- Rotor housing of a hanging outrunner motor: joins magnets, shaft and propeller. 28,000 rpm, up to 80 K above room temperature.
- All depths run down from the motor's mounting face, mm.
- Steel ring, outside 30.07, depth 4.5 to 12, to be held by its fit.
- Fourteen magnets inside it, each 18° wide, radius 12.7 to 13.6, depth 5 to 13, evenly spaced.
- Fixed coils reach depth 13.8 and need cooling air.
- Shaft seat 5.04 in diameter; its 7 mm collar bears on the inside at depth 14.8.
- Propeller hub, 13 across, seats at depth 18. Its nylon-insert lock nut, M5, pulls 3 kN between hub and collar; the shaft's fit must hold against the nut's drag.
- Peak torque 0.2 N m, thrust 19 N.
- 1,200 a year.

Ring seat and shaft bore must run true to each other, so both are turned in one chucking. The ring goes into a 30 mm bore, 0.07 mm tight. Taking the ring as rigid, the 0.5 mm band round it sees at most 0.07 / 30 x 69,000 = 161 MPa, and about 0.04 mm of grip is left when hot. That stress never goes away, and 7075-T6 can crack under lasting hoop tension, so I use 6061-T6.

The magnets stand 1 mm longer than the ring at the bottom. Fourteen pockets milled 1 mm into the ledge take these ends and set the spacing.

The 5.00 mm bore grips the shaft by 0.04 mm, to keep it from turning with the lock nut, which may drag at up to 1.6 N m when new. In a hub 11.4 mm across, a wholly elastic fit would mean 269 MPa of pressure and 397 MPa of hoop tension, so the bore yields as the shaft goes in. It yields only out to a diameter of about 7 mm and stretches by at most 0.8%, which 6061-T6 takes without cracking; the metal outside stays elastic and keeps up about 200 MPa of pressure. On 2.9 mm of seat, at a friction of 0.1, that holds 0.1 x 200 x π x 5 x 2.9 x 2.5 = 2,280 N mm, or 2.3 N m. Heat takes about 35 MPa of the pressure and leaves 1.9 N m, against the motor's peak of 0.2. A bore wide enough to stay elastic would hold less than 1.5 N m, too little for a stiff new nut. Under the collar, 3 kN on 18.8 mm² is 159 MPa, below a yield near 275. The back has six windows between spokes 2.4 mm wide, for air over the coils, and thickens toward the hub. Its inside face lies 1 mm below the coils.

The part in build123d (millimetres):

```python
"""Motor bell."""

import math
from build123d import *

STATOR_H = 6
STATOR_TOP = -6
MAGNET_H = 8
MAGNET_ARC = 18
POLES = 14
RING_OD = 30
RING_H = 7.5
BELL_D, BELL_RIM, BELL_BAND, BELL_ROOF, BELL_LEDGE_D = 31, -4.5, -13.8, -14.8, 25.6
COMB_IN, COMB_OUT, COMB_R, COMB_PLAY = 11.5, 14.6, 0.8, 0.3  # pockets in the bell's ledge space the magnets; play in degrees
MAGNET_FOOT = STATOR_TOP - (STATOR_H + MAGNET_H) / 2
BELL_SHOULDER, BELL_NECK, SEAT_D, PROP_SEAT = (13.5, -16.2), (6.5, -17.2), 11.4, -18
WINDOWS, WINDOW_IN, WINDOW_OUT, SPOKE_W, WINDOW_R = 6, 6.6, 12.6, 2.4, 1.3
SHAFT_D = 5


def rounded(*corners):
    """A polygon whose corners are (x, y) or (x, y, radius)."""
    with BuildSketch() as sketch:
        Polygon(*[c[:2] for c in corners], align=None)
        for x, y, radius in (c for c in corners if len(c) == 3):
            fillet(sketch.vertices().sort_by_distance((x, y, 0))[0], radius)
    return sketch.sketch


def turned(*profile):
    """A solid of revolution about z from (radius, z) corners."""
    outline = rounded(*profile)
    with BuildPart() as part:
        with BuildSketch(Plane.XZ):
            add(outline)
        revolve(axis=Axis.Z)
    return part.part


def bell_windows():
    with BuildSketch() as windows:
        Circle(WINDOW_OUT)
        Circle(WINDOW_IN, mode=Mode.SUBTRACT)
        with PolarLocations(WINDOW_OUT, WINDOWS):
            Rectangle(2 * WINDOW_OUT, SPOKE_W, mode=Mode.SUBTRACT)
        fillet(windows.vertices(), WINDOW_R)
    return windows.sketch


def magnet_pocket():
    """One gap of the comb that takes the magnets' ends."""
    spread = math.tan(math.radians(MAGNET_ARC + COMB_PLAY) / 2)
    return rounded((COMB_IN, -COMB_IN * spread), (COMB_OUT, -COMB_OUT * spread, COMB_R), (COMB_OUT, COMB_OUT * spread, COMB_R), (COMB_IN, COMB_IN * spread))


ledge, windows, pocket = BELL_RIM - RING_H, bell_windows(), magnet_pocket()
blank = turned(
    (SHAFT_D / 2, PROP_SEAT), (SEAT_D / 2, PROP_SEAT), BELL_NECK, BELL_SHOULDER, (BELL_D / 2, BELL_BAND), (BELL_D / 2, BELL_RIM), (RING_OD / 2, BELL_RIM),
    (RING_OD / 2, ledge), (BELL_LEDGE_D / 2, ledge), (BELL_LEDGE_D / 2, BELL_ROOF), (SHAFT_D / 2, BELL_ROOF))
with BuildPart() as bell:
    add(blank)
    extrude(windows, amount=PROP_SEAT, mode=Mode.SUBTRACT)
    with BuildSketch(Plane.XY.offset(MAGNET_FOOT)):
        with PolarLocations(0, POLES):
            add(pocket)
    extrude(amount=ledge - MAGNET_FOOT, mode=Mode.SUBTRACT)

result = bell.part
```
